On the side of a lifter's arm, an enclosure keeps knocks and most of the dust off the air logic: a 60 × 30 × 36 mm manifold, a booster 50 × 76 mm and 60 mm high, three valves 20 × 60 mm and 32 mm high with their ports, and a pressure regulator 42 mm square and 50 mm deep with an M30 neck, whose knob, like an M32 gauge, must be reached from below. Two M4 screws hold each of the other units to the back: 48 mm apart and 10 mm below the middle in the manifold, 64 mm apart in the booster and 52 mm apart in each valve. Four M6 studs on the arm, a tube 150 mm square, hold the enclosure on 5 mm spacers, 250 mm apart along the arm, 20 mm above and 45 mm below the arm's centre line; tubes of 4 to 10 mm enter and leave at the ends, an M12 whistle must sound outside, and a removable lid of 1.5 mm sheet with folded lips closes the front. Sixty are made a year.

Spread flat, the units and the bends of their tubes fill about 300 × 200 mm. The booster, at 60 mm, and the tubes that arch over the valves set the depth at 80. The box is one blank of 2 mm 5052-H32, laser-cut and folded to a tray: light, rustproof and soft enough to fold at a 2 mm radius. The corners stay open, which saves welding but lets some fine dust in.

The regulator and gauge sit in the lower wall. They are read from the floor, and the lid lifts off without touching them. The stud holes lie in the upper half, so the box reaches below the arm and that wall stays clear.

All tube holes are Ø16 for grommets, 26 mm from the back. The main line's two are opposite each other, so that tube runs straight through. Ten 5.4 mm holes in the back and four in the long walls take clinch nuts, since 2 mm is too thin for M4 threads. The long walls end 1.5 mm lower, to clear the bends of the lid.

CAD program (build123d, mm):

```python
"""Valve box. The outside of its back lies on z = 0, and y points up; the arm's centre line is at y = 60."""

from collections import namedtuple
from build123d import *

Thread = namedtuple("Thread", "d pitch core clear")
M12 = Thread(12, 1.75, 10.2, 13.5)
M30X15 = Thread(30, 1.5, 28.5, 30.5)
M32X1 = Thread(32, 1, 31, 32.5)
CLINCH = {4: (5.4, 7.9, 2), 6: (8.7, 11, 4)}  # self-clinching nuts: hole, body, height
STUD_HOLE = 8  # clears the collar of an M6 weld stud
TRAY = (300, 200)
TRAY_H = 80
TRAY_T = 2
TRAY_STUDS = [(x, y) for x in (-125, 125) for y in (15, 80)]
CHECK_Y, MAIN_Y, SUPPLY_Y, PILOT_Y, TRAY_PORT_D, TRAY_PORT_Z = -45, -10, 42, 68, 16, 26  # where the tubes pass the end walls
TRAY_PORTS = [(1, MAIN_Y), (-1, MAIN_Y), (-1, CHECK_Y), (-1, PILOT_Y), (-1, SUPPLY_Y)]
LID_T = 1.5
LID_SCREW_X = 110
LID_SCREW_Z = 66
MANIFOLD_X = 75
MANIFOLD_SCREWS = [(-24, -10), (24, -10)]
BOOSTER_X = -50
BOOSTER_PITCH = 64
BOX_VALVES_AT = {"shuttle": (-95, -78), "guard": (-60, 76), "monitor": (40, 76)}
NO_LOAD_X, NO_LOAD_GAUGE_X, NO_LOAD_Z, WHISTLE_Y = 10, 100, 34, 55  # regulator and gauge look down from the tray, so that the lid lifts clear
VALVE_PITCH = 52
TRAY_NUTS = [*[(MANIFOLD_X + x, MAIN_Y + y) for x, y in MANIFOLD_SCREWS], *[(BOOSTER_X, MAIN_Y + side * BOOSTER_PITCH / 2) for side in (-1, 1)],
             *[(x + side * VALVE_PITCH / 2, y) for x, y in BOX_VALVES_AT.values() for side in (-1, 1)]]
Gauge = namedtuple("Gauge", "bezel window height thread")
PRESSURE_GAUGE = Gauge(39, 31, 3.5, M32X1)


def aim(point, way, x_way=None):
    """The place at point whose z looks along way."""
    return Location(Plane(point, x_dir=x_way, z_dir=way))


def near(vertices, points):
    return [v for v in vertices if any((Vector(v) - Vector(*p)).length < 0.01 for p in points)]


def strip(path, thickness, *radii):
    """Section of folded sheet: path runs round the outside of its bends, with the metal on its left."""
    outer = [Vector(*p) for p in path]
    lefts = [(b - a).normalized().rotate(Axis.Z, 90) for a, b in zip(outer, outer[1:])]
    inner = [p + (m + n) * (thickness / (1 + m.dot(n))) for p, m, n in zip(outer, [lefts[0], *lefts], [*lefts, lefts[-1]])]
    with BuildSketch() as section:
        Polygon(*outer, *reversed(inner), align=None)
        for outside, inside, radius in zip(outer[1:], inner[1:], radii):
            fillet(near(section.vertices(), [outside]), radius + thickness)
            fillet(near(section.vertices(), [inside]), radius)
    return section.sketch


def sunk(d, depth):
    """A flat-bottomed bore, down from each current location."""
    Cylinder(d / 2, depth, align=(Align.CENTER, Align.CENTER, Align.MAX), mode=Mode.SUBTRACT)


def channel(width, height, thickness):
    return strip([(-width / 2, height), (-width / 2, 0), (width / 2, 0), (width / 2, height)], thickness, thickness, thickness)


length, width = TRAY
relief = 3 * TRAY_T
with BuildPart() as tray:
    with BuildSketch(Plane.XZ):
        add(channel(length, TRAY_H, TRAY_T))
    extrude(amount=width / 2 - relief, both=True)
    with BuildSketch(Plane.YZ):
        add(channel(width, TRAY_H - LID_T, TRAY_T))
    extrude(amount=length / 2 - relief, both=True)
    with Locations(TRAY_STUDS):
        Hole(STUD_HOLE / 2)
    with Locations(TRAY_NUTS):
        Hole(CLINCH[4][0] / 2)
    with Locations([aim((end * length / 2, y, TRAY_PORT_Z), (end, 0, 0)) for end, y in TRAY_PORTS]):
        sunk(TRAY_PORT_D, TRAY_T)
    with Locations(aim((length / 2, WHISTLE_Y, TRAY_PORT_Z), (1, 0, 0))):
        sunk(M12.clear, TRAY_T)
    for x, thread in ((NO_LOAD_X, M30X15), (NO_LOAD_GAUGE_X, PRESSURE_GAUGE.thread)):
        with Locations(aim((x, -width / 2, NO_LOAD_Z), (0, -1, 0))):
            sunk(thread.clear, TRAY_T)
    with Locations(Plane.XZ), Locations((-LID_SCREW_X, LID_SCREW_Z), (LID_SCREW_X, LID_SCREW_Z)):
        Hole(CLINCH[4][0] / 2)

result = tray.part
```
